This part bolts a servo motor to its machine and carries the front bearing. Measure z rearward from the mounting face, y up, right-handed.

- Machine: 130 mm square within a 165 mm circle; pilot 110 h7, 5 mm forward; four M8 on a 145 mm circle at 45°, heads behind.
- Lip seal 35 x 7, z -5 to 2, on a 24 mm shaft.
- Bearing 52 x 15 from z 6, sliding, 845 N radial; wave spring, 51.5 mm outside, in the 2 mm before it.
- Housing: face at z 15, bore 123 x 5.5 deep, O-ring of 1.5 mm cord. M5 threads at (-59, 37.5), (-37.5, -59), (59, -37.5), (37.5, 59); 3 mm dowel at (59, 37.5), standing out 4 mm.
- Winding ends reach forward to z 15.5 between radii 38 and 55.

It passes 43.5 N m, in coolant mist at 100 °C. We need 10,000 a year.

The shape is a plate with a hub and hollows on both sides, so I cast it in A356 in a gravity die and turn only what locates: faces, pilot, seal bore, bearing seat and spigot. The die parts at the back of the square plate.

The M5 screws must go in from the front, under the machine's face. Their heads sit in notches 8.5 mm deep, open at the edge, where at most 0.7 mm of wall would be left. A 5 mm head then lies 3.5 mm below the face. Four screws at 5 kN hold 4 × 5,000 × 0.15 × 0.07 = 210 N m by friction, against 43.5.

Between hub and rim the floor is 4 mm thick, with eight webs 4 mm wide. They end at z 13, which is 2.5 mm clear of the winding. The bearing seat is bored to 52.015 mm so the ring can slide; 845 N on it is only about 1.2 MPa.

The part in CadQuery (millimetres):

```python
"""Front flange."""

import math
import cadquery as cq

FRAME = 130
CORNER_D, FLANGE_T = 165, 12
PILOT_D, PILOT_H, PILOT_FIT = 110, 5, 0.02  # 130 frame servo flange: pilot 110 h7
MOUNT_PCD, MOUNT_D = 145, 9  # 130 frame servo flange: four M8 on a 145 circle
RECESS_D, SEAL_BOSS_D = 102, 50
HOUSING_X = 15
RIB_EDGE, CORNER_R, EDGE_R = 42, 65, 1  # the recess clears the head of an M8 mounting bolt by 1
GROOVE_W = 6
INNER_GROOVE, OUTER_GROOVE = (21, 4.5), (30, 8.5)  # from the middle of a side, depth
TIE_OUT, TIE_ASIDE, TIE_D = 59, 37.5, 5
NOTCH_W, NOTCH_FLOOR = 11.5, 8.5
DOWEL_D = 3
DOWEL_DEPTH = 4.5
DOWEL_PLAY = 0.1
DOWEL_AT = (TIE_OUT, TIE_ASIDE)
SPIGOT_D, SPIGOT_L, SPIGOT_FIT, HOLLOW_D = 123, 5, 0.04, 117
RING_GROOVE_W = 2
RING_GROOVE_DEPTH = 1.2
RING_GROOVE_AT = 1.5
WALL, WEB_T, WEB_H, WEBS = 4, 4, 9, 8
DIE_STOCK = 1.2
LEAD_IN = 0.5
DRAFT_OUT, DRAFT_IN = 1.5, 3
FRONT_BEARING, FRONT_BEARING_X = (25, 52, 15, 33.6), 6  # 6205: bore, outside, width, inner ring
SEAT_FIT = 0.015
SEAL, SEAL_LIP_D = (24, 35, 7), 29  # DIN 3760 lip seal; the shoulder behind it
WAVE_FITTED = 2
FRONT_HUB_D = 60
EAR_ANGLES = (45, 135, 225, 315)
CLEAR = {3: 3.4, 4: 4.5, 5: 5.5}


def polar(r, angle):
    return r * math.cos(math.radians(angle)), r * math.sin(math.radians(angle))


def around(pcd, angles):
    return [polar(pcd / 2, a) for a in angles]


def lean(depth, draft):
    return depth * math.tan(math.radians(draft))


TIES = [(-TIE_OUT, TIE_ASIDE), (-TIE_ASIDE, -TIE_OUT), (TIE_OUT, -TIE_ASIDE), (TIE_ASIDE, TIE_OUT)]
MOUNTS = around(MOUNT_PCD, EAR_ANGLES)


def turned(points):
    """A solid of revolution about Z, from the (r, z) corners of its half section."""
    return cq.Workplane("XZ").polyline(points).close().revolve(360, (0, 0, 0), (0, 1, 0))


def drafted_disc(r, z, height, draft):
    """A disc of radius r at z, which narrows over its height; a negative height goes down."""
    end = r - lean(abs(height), draft)
    return turned([(0, z), (r, z), (end, z + height), (0, z + height)])


def groove(d, z, width, depth):
    """A groove that starts at z in a diameter d."""
    return turned([(d / 2 - depth, z), (d / 2 + 1, z), (d / 2 + 1, z + width), (d / 2 - depth, z + width)])


def blind_hole(d, depth):
    """A plain blind hole with its countersink and drill point; its mouth is at the origin, it goes down."""
    return turned([(0, 0), (d / 2 + 0.3, 0), (d / 2, -0.3), (d / 2, -depth), (0, -depth - lean(d / 2, 31))])


def ribbed_outline(inset=0):
    """The housing's section, which the flange carries on: four ribbed sides with recessed corners. The top has a wider flat."""
    flat, rib, corner = FRAME / 2 - inset, RIB_EDGE - inset, CORNER_R - inset
    outline = (
        cq.Sketch()
        .rect(1.7 * corner, 1.7 * corner)  # keeps the corner arcs clear of the flats
        .circle(corner, mode="i")
        .rect(2 * flat, 2 * rib)
        .rect(2 * rib, 2 * flat)
        .clean()
        .vertices("not(<X or >X or <Y or >Y)")
        .fillet(EDGE_R + inset)
        .reset()
    )
    for side in (0, 90, 180, 270):
        turn = cq.Location((0, 0, 0), (0, 0, 1), side)
        for aside, depth in (OUTER_GROOVE,) if side == 90 else (INNER_GROOVE, OUTER_GROOVE):
            spots = [turn * cq.Location((FRAME / 2, y, 0)) for y in (aside, -aside)]
            outline = outline.push(spots).slot(2 * depth - GROOVE_W, GROOVE_W + 2 * inset, mode="s").reset()
    return outline.vertices("<X or >X or <Y or >Y").fillet(EDGE_R - inset).reset()


def spigot_contour(face, way):
    """The flange's spigot and joint face, from the spigot's end outward; `way` is the direction it points in."""
    r, end = (SPIGOT_D - SPIGOT_FIT) / 2, face + way * SPIGOT_L
    return [(r - LEAD_IN, end), (r, end - way * LEAD_IN), (r, face), (CORNER_D / 2 + 1, face)]


def bore_contour(mouth, way, *steps):
    """A stepped bore from its mouth inward, each step (d, z of its floor) with a lead-in; `way` points into it."""
    points, z = [], mouth
    for d, floor in steps:
        points += [(d / 2 + LEAD_IN, z), (d / 2, z + way * LEAD_IN), (d / 2, floor)]
        z = floor
    return points


def bored(contour):
    """What a bore contour takes away."""
    return turned([(0, contour[0][1]), *contour, (0, contour[-1][1])])


def skimmed(contour, beyond):
    """What an outside contour takes away, up to z = beyond."""
    return turned([(0, beyond), (0, contour[0][1]), *contour, (contour[-1][0], beyond)])


SEAL_FLOOR, WAVE_X = SEAL[2] - PILOT_H, FRONT_BEARING_X - WAVE_FITTED
FLANGE_END = HOUSING_X + SPIGOT_L
FLANGE_SPIGOT = spigot_contour(HOUSING_X, 1)
FLANGE_SEAT = bore_contour(FLANGE_END, -1, (FRONT_BEARING[1] + SEAT_FIT, WAVE_X), (SEAL_LIP_D, SEAL_FLOOR - 1))
FLANGE_PILOT = [((PILOT_D - PILOT_FIT) / 2 - LEAD_IN, -PILOT_H), ((PILOT_D - PILOT_FIT) / 2, LEAD_IN - PILOT_H), ((PILOT_D - PILOT_FIT) / 2, 0), (CORNER_D / 2 + 1, 0)]
FLANGE_SEAL = bore_contour(-PILOT_H, 1, (SEAL[1], SEAL_FLOOR))


def front_flange_casting():
    """The flange as it leaves the die; the parting is the back of the square plate."""
    front, back = -PILOT_H - DIE_STOCK, FLANGE_END + DIE_STOCK
    seat, seal = FRONT_BEARING[1] / 2 - DIE_STOCK, SEAL[1] / 2 - DIE_STOCK
    plate_t = FLANGE_T + DIE_STOCK
    casting = (
        cq.Workplane(origin=(0, 0, FLANGE_T))
        .rect(FRAME, FRAME)
        .extrude(-plate_t, taper=DRAFT_OUT)
        .intersect(drafted_disc(CORNER_D / 2, FLANGE_T, -plate_t, DRAFT_OUT))
    )
    rise = HOUSING_X + DIE_STOCK - FLANGE_T
    ribbed = (
        cq.Workplane(origin=(0, 0, FLANGE_T))
        .placeSketch(ribbed_outline(), ribbed_outline(lean(rise, DRAFT_IN)).moved(cq.Location((0, 0, rise))))
        .loft(ruled=True)
    )
    casting = casting.union(ribbed)

    # pilot and spigot
    casting = casting.union(drafted_disc(PILOT_D / 2 + DIE_STOCK + lean(PILOT_H, DRAFT_IN), -DIE_STOCK, -PILOT_H, DRAFT_IN))
    casting = casting.union(drafted_disc(SPIGOT_D / 2 + DIE_STOCK + lean(SPIGOT_L, DRAFT_IN), HOUSING_X + DIE_STOCK, SPIGOT_L, DRAFT_IN))

    # the recess inside the pilot, and the hollow round the bearing hub
    slope = lean(-front, 5)
    recess = turned([(SEAL_BOSS_D / 2, front), (RECESS_D / 2, front), (RECESS_D / 2 - slope, 0), (SEAL_BOSS_D / 2 + slope, 0)])
    casting = casting.cut(recess.faces(">Z").edges().fillet(1))
    slope = lean(back - WALL, 2.5)
    hollow = turned([(FRONT_HUB_D / 2, back), (HOLLOW_D / 2, back), (HOLLOW_D / 2 - slope, WALL), (FRONT_HUB_D / 2 + slope, WALL)])
    casting = casting.cut(hollow.faces("<Z").edges().fillet(2))
    webs = (
        cq.Workplane(origin=(0, 0, WALL))
        .polarArray((FRONT_HUB_D + HOLLOW_D) / 4, 0, 360, WEBS)
        .rect((HOLLOW_D - FRONT_HUB_D) / 2 + 3, WEB_T)
        .extrude(WEB_H, taper=DRAFT_IN)
    )
    casting = casting.union(webs)

    # cored seats and holes
    lip = SEAL_LIP_D / 2 - DIE_STOCK
    casting = casting.cut(turned([
        (0, front), (seal, front), (seal - lean(SEAL[2], 3.5), SEAL_FLOOR - DIE_STOCK), (lip - 0.2, SEAL_FLOOR - DIE_STOCK), (lip, WAVE_X + DIE_STOCK),
        (seat - lean(back - WAVE_X, 2), WAVE_X + DIE_STOCK), (seat, back), (0, back),
    ]))
    cores = cq.Workplane(origin=(0, 0, -DIE_STOCK)).pushPoints(MOUNTS).circle(MOUNT_D / 2 - 1).extrude(plate_t, taper=2.7)
    casting = casting.cut(cores)

    # notches for the heads of the tie screws
    notch = (
        cq.Workplane(origin=(0, 0, -DIE_STOCK))
        .center(-TIE_OUT - NOTCH_W / 2, TIE_ASIDE)
        .slot2D(2 * NOTCH_W, NOTCH_W)
        .extrude(NOTCH_FLOOR + DIE_STOCK, taper=DRAFT_IN)
    )
    for side in (0, 90, 180, 270):
        casting = casting.cut(notch.rotate((0, 0, 0), (0, 0, 1), side))
    return casting


flange = (
    front_flange_casting()
    .cut(skimmed(FLANGE_SPIGOT, FLANGE_END + 2))
    .cut(groove(SPIGOT_D, HOUSING_X + RING_GROOVE_AT, RING_GROOVE_W, RING_GROOVE_DEPTH))
    .cut(bored(FLANGE_SEAT))
    .cut(skimmed(FLANGE_PILOT, -PILOT_H - 2))
    .cut(bored(FLANGE_SEAL))
)
flange = flange.copyWorkplane(cq.Workplane(origin=(0, 0, FLANGE_T))).pushPoints(MOUNTS).hole(MOUNT_D)
flange = flange.copyWorkplane(cq.Workplane(origin=(0, 0, HOUSING_X))).pushPoints(TIES).hole(CLEAR[TIE_D])
flange = flange.cut(blind_hole(DOWEL_D + DOWEL_PLAY, DOWEL_DEPTH).translate((*DOWEL_AT, HOUSING_X)))

result = flange
```
